In each pole of a breaker, this piece joins the trip coil to the fixed contact and leads the arc away into a stack of steel plates. 3,000,000 are needed a year. It carries 10 A continuously and up to 10 kA in a fault.

Points are (toward rail, up) in mm from the centre of the contact tip's upper face.

- Tip: 4 x 4 x 1 mm, brazed on from below. The moving contact lever meets it from below and extends toward the handle, away from the rail.
- Coil lead: 1.6 mm copper wire, upright, centred at -6.1, straight from height 2.2 to 5.1. It lies 4.35 mm off mid-width.
- Support: a 4.3 mm post across the pole at (-0.2, 3.4).
- Opposite runner: its face is at 10.6 low down and at 19.6 above height 9.
- First arc plate: face at -0.9, heights 10.4 to 26.4.
- Walls: ceramic, 10.4 mm apart. Beside the plates a rib ends at -3.8; a stop lies at height 22.

One strip can be terminal, contact carrier and arc rail, so past the tip no joint lies in the arc's path. I cut and bend it in a progressive die from copper, 1.2 x 10 mm, with four bends of 1 mm inside radius. The width leaves 0.2 mm to each ceramic wall.

- **Fault current:** if 10 kA flowed for a full half cycle, 10,000² × 0.01/12² = 6,900 A²s/mm⁴ would warm the 12 mm² of copper by only about 35 K.
- **Lug:** it stands upright behind the coil's lead, for welding along the wire. Current then runs toward the rail in the horn and back in the lever, and this loop drives the arc toward the runner.
- **Flat:** 5.1 mm between bends, enough for the 4 mm tip.
- **Arc path:** behind the tip the strip turns up, 6.4 mm from the runner. It then slopes away, so the gap widens to 22 mm, and rises 1.6 mm from the first plate.
- **Loop:** it wraps round the post, which supports the flat against the contact's push.

CAD program (build123d, mm):

```python
"""Contact horn.

x runs toward the rail, y up and z across the width. The brief's zero, the centre of the tip's upper face, is at (-23.1, -2.9, 0) here.
"""

from build123d import *

COPPER_T = 1.2
BEND_R = 1
STRIP_W = 10
LUG_X = -27.8
HORN_X = -26.2
HORN_Y = -2.3
HORN_BACK = -19.5
HORN_TOP = 19
HORN = [(LUG_X, 2.6), (LUG_X, HORN_Y), (HORN_BACK, HORN_Y), (HORN_BACK, 1.6), (HORN_X, 6), (HORN_X, HORN_TOP)]
points = HORN
thickness = COPPER_T
width = STRIP_W

with BuildPart() as piece:
    with BuildLine() as middle:
        FilletPolyline(points, radius=BEND_R + thickness / 2)
    with BuildSketch(Plane(points[0], x_dir=(0, 0, 1), z_dir=Vector(points[1]) - Vector(points[0]))):
        Rectangle(width, thickness)
    sweep(path=middle.wire())

result = piece.part
```
